- Four of these carry a camera unit of about 10 g under a quadcopter's nose and keep rotor vibration out of the picture.
- Datum: underside of the camera unit's bridge, z up along the damper's axis.
- Bridge: z 0 to 1.2, hole 2.0 with a 0.3 chamfer at its lower mouth.
- Nose plate above: z 3.7 to 4.6, hole 2.0 with a 0.3 chamfer at its lower mouth.
- Fitted from below by hand, through the bridge first and then the nose plate. It must hold by itself in both.
- In a crash, a separate catch limits the movement down and sideways to 0.4 mm.
- Under the bridge a turning barrel leaves 1.1. Above, the deck is at z 9.4.
- Dry weather, 0 to 40 °C.
- 1,200,000 a year.

About 0.025 N hangs on each damper, so softness matters more than strength. It is silicone, pressed in a mould parted along the axis, which allows the undercuts.

A foot of 3.4 x 0.6 bears under the bridge and leaves 0.5 to the barrel. A 2.0 neck fills the bridge's hole above its chamfer, and a 2.9 shoulder locks above it.

The free length between the two plates is 2.5. There the post narrows to a waist of about 2.4, where it bends most easily. Its upper end is a 45° cone that sits in the chamfer of the nose plate and centres itself.

A second neck and a 2.9 head hold it in the nose plate. The head tapers into a 1.2 tail that reaches 4.2 above the plate. The tail gives fingers or tweezers a grip, and at z = 8.8 it still clears the deck, so it need not be cut off.

The part in CadQuery (millimetres):

```python
"""Damper. A soft waisted post, which is pulled by its tail first through the camera unit's bridge (its underside is z = 0) and then through the nose plate (CHIN)."""

from math import atan2, cos, sin, tan
import cadquery as cq

THIN = 0.9
LEAD_IN = 0.3
CHIN = 22.0
GIMBAL_Z = 9.2
BRIDGE_Z = 9.1
BRIDGE_T = 1.2
DAMPER_NECK, DAMPER_HEAD, DAMPER_FOOT, DAMPER_TAIL = 2.0, 2.9, (3.4, 0.6), (1.2, 4.2)

neck, head, tail, chin = DAMPER_NECK / 2, DAMPER_HEAD / 2, DAMPER_TAIL[0] / 2, CHIN - GIMBAL_Z - BRIDGE_Z
foot, top, cone = DAMPER_FOOT[0] / 2, chin + THIN, chin + LEAD_IN - (head - neck)
end = top + DAMPER_TAIL[1]

# The waist: two slopes that meet in an arc of radius 1
waist, middle = head - 0.3, (BRIDGE_T + 0.3 + cone) / 2
lean = atan2(head - waist, cone - middle)
leg = 1 * tan(lean)
arc_r, arc_z = waist + leg * sin(lean), leg * cos(lean)

result = (
    cq.Workplane("XZ")
    .moveTo(0, -DAMPER_FOOT[1])
    .lineTo(foot - 0.3, -DAMPER_FOOT[1])
    .tangentArcPoint((foot, -DAMPER_FOOT[1] + 0.3), relative=False)
    .lineTo(foot, 0)
    .lineTo(neck, 0)
    .lineTo(neck, BRIDGE_T)
    .lineTo(head, BRIDGE_T)
    .lineTo(head, BRIDGE_T + 0.3)
    .lineTo(arc_r, middle - arc_z)
    .tangentArcPoint((arc_r, middle + arc_z), relative=False)
    .lineTo(head, cone)
    .lineTo(neck, chin + LEAD_IN)
    .lineTo(neck, top)
    .lineTo(head, top)
    .lineTo(head, top + 0.4)
    .lineTo(tail, top + 1.6)
    .lineTo(tail, end - 0.4)
    .tangentArcPoint((tail - 0.4, end), relative=False)
    .lineTo(0, end)
    .close()
    .revolve(360, (0, 0, 0), (0, 1, 0))
)
```
